The lower leg of a desk-top walking robot hangs from a knee and ends in the foot. Take the knee axis as datum and the raised position, x outward and z up. The knee pin, 2.03 mm, is fixed in a thigh whose cheeks stand 6.3 mm apart, and the shin rocks on it through 29°. A link 2 mm thick joins at (-5, -21), between the same cheeks, and a push rod 2.5 mm thick with a 4.6 mm eye joins at (25, -12.5), coming from the inside below; both turn on 2.03 mm pins fixed in the shin. The foot's tip belongs at (64, -58). It carries 11 N upward and a short 20 N push from the side. The leg should look light and perforated. With six to a robot, 360 are made a year.

Three joints in one plane and a foot far out to the side give a bent lever with a heel. I have it printed in PA12 powder, lying flat, because the inside has to be hollow in several places. The pin holes are reamed in a jig: 2.1 mm at the knee, which runs, and 2.0 mm for the two fixed pins.

The upper part is 6 mm wide, so it fits the thigh with 0.3 mm to spare. A channel 3.2 mm wide, open below, lets the push rod swing. At its eye, bevelled pads narrow the slot to 2.75 mm and guide the rod. The heel has a 2.4 mm fork for the link.

Below the bend the blade is a closed box 5 mm thick with 1.4 mm walls. A side push on the foot twists it as well as bending it, and a closed section resists twist far better than an open one. Five holes from 9.5 down to 3.6 mm lighten the look, and those in the blade also let the powder out.

The part in build123d (millimetres):

```python
"""Shin. Origin on the knee axis, the back level."""

import cmath
import math
from build123d import *

lead_in = 0.4
pin_grip_d = 2
pin_run_d = 2.1
leg_w = 6
slot_w = 2.4
channel_w = 3.2
thigh_len = 55
shin_upper = [(-4.6, 0), (-2.4, 4.6), (2, 4.6), (19.5, 0.5), (51.5, -20.5), (53.5, -23), (54.4, -26), (45, -30), (3, -12.3)]
shin_heel = [(-2.4, -23.2), (-5.7, -24.3), (-8.2, -21.7)]  # between the thigh's cheeks
shin_lower = [(53.5, -23), (64, -58), (58, -60.5), (45, -30), (47, -23)]
shin_tip_w, shin_wall = 5, 1.4
shin_holes = [(14, -7, 9.5), (37.5, -19.5, 6), (53, -36.3, 5), (56.6, -46, 4), (59.7, -54.8, 3.6)]
shin_fork, shin_groove = 7.5, 1.2
shin_channel, eye_boss_r = [(shin_fork, 0.3), (19, -2.6), (46, -20.3), (40, -32), (-9, -16), (-9, -5), (shin_fork, -5)], 5.5  # open below
rod_pin = (25, -12.5)
eye_room_r, eye_pad_r, eye_slot = 3.5, 3.2, [(3.5, 115), (14, 188), (12, 262), (3.5, 340)]  # radius and angle about the pin
guide_pin = (-5, -21)  # in the heel
rod_t = 2.5
rod_slot_w = rod_t + 0.25
UP = (Align.CENTER, Align.CENTER, Align.MIN)
CUT = Mode.SUBTRACT


def side_view(degrees):
    """The XZ plane, its X axis raised by this angle."""
    return Plane((0, 0, 0), x_dir=(math.cos(math.radians(degrees)), 0, math.sin(math.radians(degrees))), z_dir=(0, -1, 0))


def turned(length, degrees):
    return cmath.rect(length, math.radians(degrees))


def xy(point):
    return point.real, point.imag


def heading(point):
    return math.degrees(cmath.phase(point))


def rounded(points, radius=0):
    with BuildSketch() as outline:
        with BuildLine():
            Polyline(*points, close=True)
        make_face()
        if radius:
            fillet(outline.vertices(), radius)
    return outline.sketch


back_slope = heading(complex(*shin_upper[4]) - complex(*shin_upper[3]))

view = side_view(-back_slope)
with BuildPart() as shin:
    with BuildSketch(view):
        add(rounded(shin_upper + shin_heel, 1.5))
    extrude(amount=leg_w / 2, both=True)
    chamfer([e for side in shin.faces().filter_by(Axis.Y) for e in side.edges()], lead_in)
    with BuildSketch(view):  # groove between the two rails of the back
        ridge = shin_upper[2:5]
        add(rounded([*[(x, z + 1) for x, z in ridge], *[(x, z - shin_groove) for x, z in reversed(ridge)]]))
        with Locations((shin_fork, 0)):  # fork for the guide link
            Rectangle(3 * shin_fork, thigh_len, align=(Align.MAX, Align.CENTER))
    extrude(amount=slot_w / 2, both=True, mode=CUT)
    with BuildSketch(view):
        add(rounded(shin_channel))
        with Locations(rod_pin):
            Circle(eye_boss_r, mode=CUT)
    extrude(amount=channel_w / 2, both=True, mode=CUT)
    with BuildSketch(view) as tip:
        add(rounded(shin_lower))
        fillet(tip.vertices().sort_by(Axis.Y)[:2], 0.8)
    extrude(amount=shin_tip_w / 2, both=True)
    with BuildSketch(view):
        add(rounded(shin_lower))
        offset(amount=-shin_wall)
    extrude(amount=shin_tip_w / 2 - shin_wall, both=True, mode=CUT)
    with BuildSketch(view), Locations(rod_pin):  # slot for the push rod's eye
        Circle(eye_room_r)
        add(rounded([xy(turned(*corner)) for corner in eye_slot]))
    extrude(amount=channel_w / 2, both=True, mode=CUT)
    for way in (1, -1):  # bevelled pads lead the eye in and guide it
        with Locations(Plane(view.from_local_coords((*rod_pin, way * channel_w / 2)), z_dir=(0, way, 0))):
            Cone(eye_pad_r, eye_pad_r - lead_in, (channel_w - rod_slot_w) / 2, align=UP)
    for edge in (shin_heel[:2], shin_heel[1:]):  # flared mouth of the fork
        start, end = [view.from_local_coords(corner) for corner in edge]
        with BuildSketch(Plane(start, x_dir=(0, 1, 0), z_dir=end - start)):
            RegularPolygon(slot_w / 2 + lead_in, 4)
        extrude(amount=(end - start).length, mode=CUT)
    with BuildSketch(view):
        for x, z, d in shin_holes:
            with Locations((x, z)):
                Circle(d / 2)
        Circle(pin_run_d / 2)
        with Locations(guide_pin, rod_pin):
            Circle(pin_grip_d / 2)
    extrude(amount=leg_w, both=True, mode=CUT)

result = shin.part
```
